The hand control of a wafer inspection microscope needs a knob that the operator turns endlessly with the fingers to set the focus, 200 a year with tooling spread over three years. Measured from the flat top of the arm below, the encoder has a flange 22 mm across with screw heads up to 3.4 mm, a body 12 mm across up to 11 mm, and an upright 6 mm steel shaft that ends at 21 mm and has a flat 1.5 mm off its axis from 12 mm up. The knob must turn clear of the arm, whose rounded end is 38 mm across, hide the encoder and a 5 mm lead hole centred 14 mm off the axis, leave finger room beside a 38.5 mm knob whose axis is 66 mm away, and stand alcohol wiping in cleanroom air at 15 to 35 °C.

The lead hole reaches 14 + 2.5 = 16.5 mm from the axis, so a rim of 37 mm covers it and stays within the arm's end. That leaves 66 - 19.25 - 18.5 = 28 mm for fingers.

I mould the knob in ABS: 600 pieces share one simple tool, and the smooth skin needs no paint. Side walls and roof are about 2.5 mm thick. The sides taper by about 1.7° inside and out, so the mould opens straight, without slides.

The rim runs 0.5 mm above the arm. Inside, a hub starts at 15 mm, 4 mm above the encoder's body, and grips the last 6 mm of the shaft. Its D-shaped bore of 5.93 mm is a press fit, with the corners relieved so that the shaft's edges don't start cracks. The fit stretches the hub by 0.07 / 5.93 = 1.2%, so its lasting grip is to be tested. The hub's wall is only about 1.5 mm thick at the roof and its bore runs on that far, which limits sink marks on top.

The model, in build123d:

```python
"""Remote focus knob."""

from build123d import *

SIDES = (-1, 1)
HERE = Location()
CUT = Mode.SUBTRACT


def lift(z):
    return Pos(0, 0, z)


RIB, RIB_DRAFT, ROOT_FILLET = 1.4, 0.7, 0.8  # hubs and bosses behind moulded faces
KNOB_FLAT = 1.5


def outline(*corners):
    """A polygon through (u, v); a third number rounds that corner."""
    with BuildSketch() as sketch:
        with BuildLine():
            Polyline(*[corner[:2] for corner in corners], close=True)
        make_face()
        for corner in corners:
            if len(corner) == 3:
                fillet(sketch.vertices().sort_by_distance((*corner[:2], 0))[0], corner[2])
    return sketch.sketch


def rect(u0, u1, v0, v1, radius=0):
    with BuildSketch() as sketch:
        with Locations(((u0 + u1) / 2, (v0 + v1) / 2)):
            Rectangle(abs(u1 - u0), abs(v1 - v0))
        if radius:
            fillet(sketch.vertices(), radius)
    return sketch.sketch


def discs(d, spots=((0, 0),)):
    with BuildSketch() as sketch:
        with Locations(*spots):
            Circle(d / 2)
    return sketch.sketch


def along_z(sketch, z0, z1, mode=Mode.ADD, at=HERE):
    """Extrudes a sketch in (x, y)."""
    extrude(at * lift(min(z0, z1)) * sketch, abs(z1 - z0), dir=Plane(at).z_dir, mode=mode)


def turned(*profile, mode=Mode.ADD, at=HERE):
    """Revolves a profile of (diameter, z) about z."""
    section = outline(*[(corner[0] / 2, *corner[1:]) for corner in profile])
    revolve(at * Plane.XZ.location * section, Axis(at.position, Plane(at).z_dir), mode=mode)


def knob_hub(mouth, roof, grip=6):
    """The hub under a knob's roof; its D-hole, relieved in the corners, is pressed on a shaft of 6 and narrows behind the seat."""
    seat = discs(5.93) - rect(KNOB_FLAT, 4, -4, 4)
    extrude(lift(mouth) * offset(seat, RIB, mode=Mode.PRIVATE), roof - mouth, taper=-RIB_DRAFT)
    with BuildSketch() as core:
        add(seat)
        fillet(core.vertices().group_by(Axis.X)[-1], 1.5)
    along_z(seat + discs(2, [(0.7, side * 2.1) for side in SIDES]), mouth, mouth + grip, CUT)
    extrude(lift(mouth + grip) * core.sketch, roof - mouth - grip, taper=RIB_DRAFT, mode=CUT)
    fillet(edges().filter_by_position(Axis.Z, roof - 0.1, roof + 0.1).filter_by(lambda edge: edge.distance_to((0, 0, roof)) < 6), ROOT_FILLET)


with BuildPart() as knob:
    turned((32, 0.5), (37, 0.5), (35.5, 26, 5), (0, 26), (0, 23.5), (30.6, 23.5, 2.5))
    knob_hub(15, 23.5)

result = knob.part
```
